Between a drone's flight-board compartment and its 2 mm aluminium lid, something must keep out pesticide, dust and hose water. Taking the compartment's rear edge as x = 0 and its centre line as y = 0, in mm: its end walls are topped by rims 3.5 wide, from 1.3 inside x 0 and x 103, and its side walls run from 117.7 to 122.3 on each side. Lead seals fill notches in the side walls and lie flush with the rim. Screws at x 25 and 84, y ±105, pull the lid onto bosses that stand 2 above the rim. The lid carries a computer, whose stiff aluminium case is screwed to it at y ±81. The lid comes off for service, and 3,000 drones are built a year.

The bosses fix the gap at 2 mm, so the seal must be soft enough to fill it without bowing a thin lid between four screws. Solid rubber would push too hard. Closed-cell EPDM sponge, 3 mm thick and squeezed by a third, follows the cast rim and the tops of the lead seals. It pushes with about 0.05 N/mm², so the two end rims together load the lid with 0.35 N per mm. Between screws 210 mm apart, that would still lift the middle of a bare sheet by over half a millimetre. The computer's case holds the lid straight at points 162 mm apart, and leaves a bow of about 0.35 x 162⁴ / (384 x 70,000 x 69) = 0.13 mm.

It is a single frame, 103 x 248 mm outside, because strips would leave joints at the corners. The bands are 8 mm wide over the end walls and 9 mm over the sides. That covers each wall with room for misplacing it, and still leaves the screws inside the 87 x 230 mm window, so the gasket needs no holes. The screws therefore need seals of their own.

A steel-rule die cuts it from self-adhesive sheet. The die is cheap enough for 3,000 a year, and the adhesive keeps the gasket on the lid when it is lifted off.

CAD program (OpenSCAD, mm):

```openscad
// Deck gasket, drawn where it stands in the drone: the compartment's rear edge
// is at x = -301, and the brief's x runs from there toward -x. The adhesive
// face, toward the lid, is at z = 3.

$fn = 96;
eps = 0.01;

FOAM_T = 3;

FRONT_TRAY = [301, 404];
DECK_HALF = 123 + 1;
RIM_X = 8;
RIM_Y = 9;
CORNER_R = 3;

module rect(x0, x1, y0, y1, r) {
    translate([x0 + r, y0 + r])
        offset(r = r)
            square([x1 - x0 - 2 * r, y1 - y0 - 2 * r]);
}

module outside() {
    rect(-FRONT_TRAY[1], -FRONT_TRAY[0], -DECK_HALF, DECK_HALF, CORNER_R);
}

module window() {
    rect(RIM_X - FRONT_TRAY[1], -FRONT_TRAY[0] - RIM_X,
         RIM_Y - DECK_HALF, DECK_HALF - RIM_Y, CORNER_R);
}

module gasket() {
    difference() {
        linear_extrude(FOAM_T)
            outside();
        translate([0, 0, -eps])
            linear_extrude(FOAM_T + 2 * eps)
                window();
    }
}

gasket();
```
